- Joins a folding rotor arm to the side of a drone's main rail. 200 a year.
- Datum: rail axis; x aft, y outward, z up. The rail is a 25.4 mm tube with a 1.2 mm wall, a 14 mm cable hole through both walls at x 0, and two 4.1 mm pin holes in its outer side at x ±17. Two caps, 12 mm wide, clamp it from behind at x ±16, each with two M3 screws at z ±18.5.
- The arm's tongue is 15.9 mm thick, centred on z 0, and shuts on a joint face at y 66.
- It turns on a 6 mm pin along z at x 23, y 66, and folds 95° aft, where the tongue's heel, 4 mm in radius, stops against the root's neck at x 14, y 58.
- A 6.5 mm stud stands in the tongue at x -25, y 66. It must swing out with the arm. Its two 90° cones, 12.5 mm across, clamp from above and below at z ±15 and should pull the joint shut.
- An M6 index plunger sits at x 31.4, y 61.7.
- An 8 mm motor cable with an 11 mm plug passes through and slides when the arm folds.
- Load: 84 N upward, 400 mm from the rail axis.
- Outdoors, in rain.

The thrust twists the rail seat with 84 N x 400 mm = 34 N m and bends the joint with 28 N m. I mill the root from 6061, which gives accurate seats without a mould.

A half saddle 44 mm long fits the rail. It has threaded holes for two clamp caps and two 4 mm pin holes. Pins alone would bear hard on a 1.2 mm wall, so the saddle is also bonded; over its area the twist is under 2 MPa of shear.

The neck is 28 x 30 mm with a 22 mm bore, flared at the mouth so that the cable slides without a sharp edge. The 14 mm hole in the neck's floor is left square, so a flanged rubber bush of 11.5 mm bore is pressed into it; it passes the plug. Together with a rubber grommet of the same bore in the rail's inner wall, it keeps the cable off the edges of this hole and the rail's.

Each side ends in two 7 mm ears with a 16 mm gap. The aft pair takes the pin and plunger. The forward pair has 7 mm slots, open outward, that let the stud swing out. Their cone seats lie 0.06 mm nearer the rail than the stud, so clamping draws the faces together.

The model, in FreeCAD:

```python
"""Arm root. A saddle on the rail, a hollow neck, and a fork on each side: aft for the pin, forward for the lock."""

import math
import FreeCAD as App
import Part
from FreeCAD import Vector

SIDES = (-1, 1)
LEAD_IN = 0.5
TUBE_D = 25.4
SEAT_D = TUBE_D + 0.05
SPLIT = 0.4
LEAD_HOLE = 14
CAP_HALF = 22.5
CAP_SCREW = 18.5
FLANGE = 8.4
CORNER_R = 4.5
FOLD_Y, FOLD_X, EAR_R, FORK_GAP, FOLD_HALF, NECK_HALF, EAR_ROOT, FACE_X = 66, 23, 7, 16, 15, 14, 20, {-1: -18, 1: 17}
SADDLE_HALF, SADDLE_TOP, ROOT_CAP_X, ROOT_DOWEL_X, NECK_BORE, NECK_FLOOR = 22, 18, 16, 17, 22, 22
FOLD_ANGLE = 95
HEEL_R = 4
HEEL_BACK = 8
FOLD_PIN_D = 6
NECK_FLARE = 1.5
LOCK_X = -25
LOCK_R = 8
LOCK_SLOT = 7
LOCK_DRAW = 0.06
CONE_D = 12.5
CATCH_LOBE = 5


def block(x0, x1, y0, y1, z0, z1):
    """A box between two values on each axis."""
    corner = Vector(min(x0, x1), min(y0, y1), min(z0, z1))
    return Part.makeBox(abs(x1 - x0), abs(y1 - y0), abs(z1 - z0), corner)


def bore(d, start, end):
    """A round hole between two points."""
    a, b = Vector(*start), Vector(*end)
    return Part.makeCylinder(d / 2, (b - a).Length, a, b - a)


def lead_in(d, mouth, inward, size=LEAD_IN):
    """The chamfer or countersink at a hole's mouth; inward is the way of the hole."""
    return Part.makeCone(d / 2 + size, d / 2 - LEAD_IN, size + LEAD_IN, Vector(*mouth), Vector(*inward))


def belt(circles):
    """A plate as thick as the fold, in the outline of a belt round circles (x, y, radius), given anticlockwise."""
    pairs, edges = list(zip(circles, circles[1:] + circles[:1])), []
    turns = [math.atan2(b[1] - a[1], b[0] - a[0]) - math.acos((a[2] - b[2]) / math.dist(a[:2], b[:2])) for a, b in pairs]

    def rim(c, t):
        return Vector(c[0] + c[2] * math.cos(t), c[1] + c[2] * math.sin(t), -FOLD_HALF)

    for (a, b), t, u in zip(pairs, turns, turns[1:] + turns[:1]):
        edges.append(Part.LineSegment(rim(a, t), rim(b, t)).toShape())
        if b[2]:
            edges.append(Part.Arc(rim(b, t), rim(b, t + (u - t) % math.tau / 2), rim(b, u)).toShape())
    return Part.Face(Part.Wire(edges)).extrude(Vector(0, 0, 2 * FOLD_HALF))


def polar(radius, angle, centre=(0, 0)):
    return centre[0] + radius * math.cos(math.radians(angle)), centre[1] + radius * math.sin(math.radians(angle))


def heel_point(turn):
    """Where the heel meets the root's neck, turned back about the fold's pin."""
    back, down = NECK_HALF + HEEL_R - FOLD_X, -HEEL_BACK
    return polar(math.hypot(back, down), math.degrees(math.atan2(down, back)) + turn, (FOLD_X, FOLD_Y))


CATCH_OPEN = heel_point(FOLD_ANGLE)
LOCK_SEAT = (LOCK_X, FOLD_Y - LOCK_DRAW)


def between_ears(side):
    """The room in front of a joint face, where the other half of the fold lies."""
    far = FOLD_Y + side * 2 * LOCK_R
    room = block(LOCK_X, FOLD_X, FOLD_Y, far, -FOLD_HALF, FOLD_HALF)
    for x, radius in ((FOLD_X, EAR_R), (LOCK_X, LOCK_R)):
        room = room.cut(bore(2 * radius, (x, FOLD_Y, -FOLD_HALF), (x, FOLD_Y, FOLD_HALF)))
    return room.fuse(block(FACE_X[-1], FACE_X[1], FOLD_Y, far, -FOLD_HALF, FOLD_HALF)).removeSplitter()


root = belt([(NECK_HALF, FOLD_Y - EAR_ROOT, 0), (*CATCH_OPEN, CATCH_LOBE), (FOLD_X, FOLD_Y, EAR_R), (LOCK_X, FOLD_Y, LOCK_R), (-NECK_HALF, FOLD_Y - EAR_ROOT, 0)])
root = root.fuse(block(-NECK_HALF, NECK_HALF, 0, FOLD_Y, -FOLD_HALF, FOLD_HALF)).removeSplitter()
root = root.cut(between_ears(1))
root = root.cut(belt([(*p, LOCK_SLOT / 2) for p in (LOCK_SEAT, polar(2 * LOCK_R, 86, LOCK_SEAT))]))  # the stud swings out here
root = root.fuse(block(-SADDLE_HALF, SADDLE_HALF, 0, SADDLE_TOP, -FOLD_HALF, FOLD_HALF)).removeSplitter()
corners = [e for e in root.Edges if abs(abs(e.CenterOfMass.x) - NECK_HALF) < 0.01 and e.BoundBox.ZLength > FOLD_HALF]
root = root.makeFillet(CORNER_R, corners)
root = root.fuse(block(-SADDLE_HALF, SADDLE_HALF, 0, FLANGE, -CAP_HALF, CAP_HALF)).removeSplitter()
root = root.cut(block(-40, 40, -1, SPLIT, -30, 30))
root = root.cut(bore(SEAT_D, (-40, 0, 0), (40, 0, 0)))
root = root.cut(bore(NECK_BORE, (0, NECK_FLOOR, 0), (0, FOLD_Y, 0)))
root = root.cut(bore(LEAD_HOLE, (0, 0, 0), (0, FOLD_Y, 0)))
for s in SIDES:
    root = root.cut(block(s * NECK_HALF, s * 40, FOLD_Y - EAR_ROOT - 5, FOLD_Y + 10, -FORK_GAP / 2, FORK_GAP / 2))
    root = root.cut(bore(4, (s * ROOT_DOWEL_X, 0, 0), (s * ROOT_DOWEL_X, SADDLE_TOP + CORNER_R, 0)))
    for z in (-CAP_SCREW, CAP_SCREW):
        root = root.cut(bore(3, (s * ROOT_CAP_X, 0, z), (s * ROOT_CAP_X, FLANGE, z)))
root = root.cut(bore(FOLD_PIN_D, (FOLD_X, FOLD_Y, -20), (FOLD_X, FOLD_Y, 20)))
root = root.cut(bore(6, (*CATCH_OPEN, -20), (*CATCH_OPEN, 20)))
root = root.cut(lead_in(NECK_BORE, (0, FOLD_Y, 0), (0, -1, 0), NECK_FLARE))
for s in SIDES:
    root = root.cut(lead_in(FOLD_PIN_D, (FOLD_X, FOLD_Y, s * FOLD_HALF), (0, 0, -s)))
    root = root.cut(lead_in(LOCK_SLOT, (*LOCK_SEAT, s * FOLD_HALF), (0, 0, -s), (CONE_D - LOCK_SLOT) / 2))

result = root.removeSplitter()
Part.show(result)
```
